The tilting beam of a welding positioner is a closed box, 420 mm wide and 300 mm high, and this part closes its underside. Its neighbours are two side skins, 6 mm thick and flush with the 420 mm width, two end plates whose inner faces are 2,663 mm apart, and four cross plates at 600 mm pitch about the middle. The box spans 2,934 mm between bearings, carries 4.5 kN at mid-span besides its own 3.2 kN, and takes 2.5 kN m of twist and 2.1 kN m of bending at one end. Spatter can hit it when the beam is turned on its side. Output is 20 a year.

Strength hardly matters here. The bending moment at mid-span is 4.5 × 2.93 / 4 + 3.2 × 2.93 / 8 + 2.1 / 2 = 5.5 kN m, which puts only about 6 MPa into a 6 mm bottom, if the top is 12 mm. The twist adds a shear of 2.5 × 10⁶ / (2 × 414 × 291 × 6) = 1.7 MPa.

So I choose the thickness for welding. At 6 mm it matches the side skins, and both edges of the joint heat and shrink alike.

It is a plain S355 rectangle, 420 × 2,663 mm, laser-cut. The sides and cross plates stand on it, which makes it the base on which the box is built up. It has no holes, so the underside stays closed to dust. Paint follows after welding.

CAD program (CadQuery, mm):

```python
"""Beam bottom."""

import cadquery as cq

GAUGE = 3300
WALL = 15
WALL_IN = 45
WALL_OUT = WALL_IN + WALL
BEAM_WIDTH = 420
BEAM_SKIN = 6
BEAM_END = 15
FACING = 1.5  # taken off each seat of the tilt axis after welding
BOSS = 25 - FACING
SEAT_S = 54
BEAM_Y = (446, GAUGE - WALL_OUT - SEAT_S)
BEAM_SPAN = BEAM_Y[1] - BEAM_Y[0] - 2 * (BOSS + BEAM_END)

result = cq.Workplane("XY").box(BEAM_WIDTH, BEAM_SPAN, BEAM_SKIN, centered=(True, True, False))
```
